Two tube ends meet end to end in the middle of a chair's floor runner and are welded all round. Both are 6061, 24 mm outside with a 21.2 bore. Design the hidden piece that lines them up and supports the weld from inside.

From the joint, each tube runs straight for 143 mm. A 5 mm drain hole in its underside is centred 100 from the joint and must stay open. On an uneven floor the runner can bridge between the ends of its straight part, which puts 22 N m on the joint. The whole frame is heat treated and anodised after welding, then lives outdoors. Quantity: 100,000 a year.

A plain sawn length of 6061 tube does this. The same alloy melts into the weld and goes through ageing and anodising with the frame.

The outside is 21, which leaves 0.1 a side in the bore: it slides in by hand and still holds the ends in line. The length is 70, so 35 sits in each tube, about 1.7 diameters, enough to stop the ends from tilting. It stops more than 60 short of each drain.

The wall is 1.2. If the weld carried nothing, 22 N m on this section would give 63 MPa, well under the yield of 240. Being a tube, it also leaves the runner open from end to end, so liquid can reach either drain.

The part in CadQuery (millimetres):

```python
"""Runner spigot."""

import cadquery as cq

SPIGOT_D, SPIGOT_WALL, SPIGOT_LENGTH = 21, 1.2, 70  # it lines up the two ends and backs the weld

result = (
    cq.Workplane("XZ")
    .circle(SPIGOT_D / 2)
    .circle(SPIGOT_D / 2 - SPIGOT_WALL)
    .extrude(SPIGOT_LENGTH / 2, both=True)
)
```
